The front frame of a robot's screen head holds a display and closes the housing; 200 a year, wiped with disinfectant and lit by UV-C lamps. From the centre of its front face (z outward, mm), the housing's rim is at z −6, 250 × 170 with 32 mm corners, and has a rebate 1.5 mm in from the outside and 2.3 deep; its M3 screws clamp at (±106, ±64), z −14. A black border, 180 × 111 × 2, lies with its back at z −3, the display behind it is 165 × 100 × 5.7, and a bracket is screwed on at (±96, ±30), z −9.7. A 24 GHz radar, 22 × 16, looks out through the face at y 71, and someone may shove the frame with 100 N.

The radar rules out metal, so the frame is ABS, painted against UV. Eight bosses, a ledge and a lip in a thin shell suit moulding, even at 200 a year; all of them draw straight, so the tool needs no slides. Walls have 1.5° of draft. The window's edge, though only 3 mm high, has it too, since a straight one would drag on the tool's core; it widens toward the back by 0.08 mm a side.

The face is 3 mm thick. A recess 3 mm deep takes the border on a ledge 5.5 to 7.5 mm wide, and the screen ends 1 mm below the face, protected from knocks. The display fits a window of 165.6 × 100.6 mm at its narrowest.

A lip 2 mm deep enters the housing's rebate with 0.25 mm of play, which lines up the joint and hinders water from a cloth.

The bosses hold brass inserts, since screws cut into ABS wear with repairs. They are cored up to the face, which keeps sink marks small. Their walls are still 2.6 to 2.7 mm thick at the root, where 1.8 mm (60% of the face) would avoid them, so faint rings can show; these are filled and sanded before painting. Even if a 100 N shove at a corner falls on one outer boss, it gives under 3 MPa.

The part in build123d (millimetres):

```python
"""Bezel."""

from build123d import *

INSERT = {3: (4, 4)}  # heat-set inserts: across, long
DRAFT = 1.5  # degrees, on moulded walls


def quad(x, y):
    return [(sx * x, sy * y) for sy in (-1, 1) for sx in (-1, 1)]


HEAD_W = 250
HEAD_H = 170
HEAD_CORNER = 32
HEAD_EDGE = 3
HEAD_WALL, BEZEL_T, LIP_H = 3, 6, 2
BORDER = (180, 111, 2)
LCD = (165, 100, 5.7)
LCD_Z = -3
LCD_BACK = LCD_Z - LCD[2]
BRACKET_Z = LCD_BACK - 1
HEAD_SCREWS = quad(106, 64)
HEAD_BOSS_Z = -14
BRACKET_SCREWS = quad(96, 30)


def spots(places, d):
    """Circles of one diameter."""
    with BuildSketch() as circles:
        with Locations(*places):
            Circle(d / 2)
    return circles.sketch


def drafted(sketch, start, end):
    """The sketch drawn from z = start to z = end, narrowing by the mould's draft."""
    with BuildPart() as block:
        extrude(Plane.XY.offset(start) * sketch, abs(end - start), dir=(0, 0, end - start), taper=DRAFT)
    return block.part


def head_plan(inset):
    with BuildSketch() as outline:
        RectangleRounded(HEAD_W - 2 * inset, HEAD_H - 2 * inset, HEAD_CORNER - inset)
    return outline.sketch


def screen_recess():
    with BuildSketch() as outline:
        RectangleRounded(BORDER[0] + 0.8, BORDER[1] + 0.8, 3.4)
    return drafted(outline.sketch, 0, LCD_Z)


with BuildPart() as bezel:
    add(drafted(head_plan(0), -BEZEL_T, 0))
    fillet(bezel.edges().group_by(Axis.Z)[-1], HEAD_EDGE)
    add(drafted(head_plan(HEAD_WALL / 2 + 0.25), -BEZEL_T, -BEZEL_T - LIP_H))  # lip
    add(drafted(head_plan(HEAD_WALL), -BEZEL_T - LIP_H, -HEAD_WALL), mode=Mode.SUBTRACT)
    with BuildSketch(mode=Mode.PRIVATE) as ledge:  # the border lies on it, the display in it
        RectangleRounded(BORDER[0] + 2 * HEAD_WALL, BORDER[1] + 2 * HEAD_WALL, 6)
    add(drafted(ledge.sketch, -HEAD_WALL, -BEZEL_T))
    for places, end in ((HEAD_SCREWS, HEAD_BOSS_Z), (BRACKET_SCREWS, BRACKET_Z)):  # bosses for inserts
        add(drafted(spots(places, 8.6), -HEAD_WALL, end))
        extrude(Plane.XY.offset(end) * spots(places, INSERT[3][0]), INSERT[3][1] + 0.5, mode=Mode.SUBTRACT)
        add(drafted(spots(places, INSERT[3][0] - 0.2), end, -HEAD_WALL), mode=Mode.SUBTRACT)
    add(screen_recess(), mode=Mode.SUBTRACT)
    with BuildSketch(mode=Mode.PRIVATE) as window:  # widest at the back, where the display goes in
        Rectangle(LCD[0] + 0.8, LCD[1] + 0.8)
    add(drafted(window.sketch, -BEZEL_T, 0), mode=Mode.SUBTRACT)

result = bezel.part
```
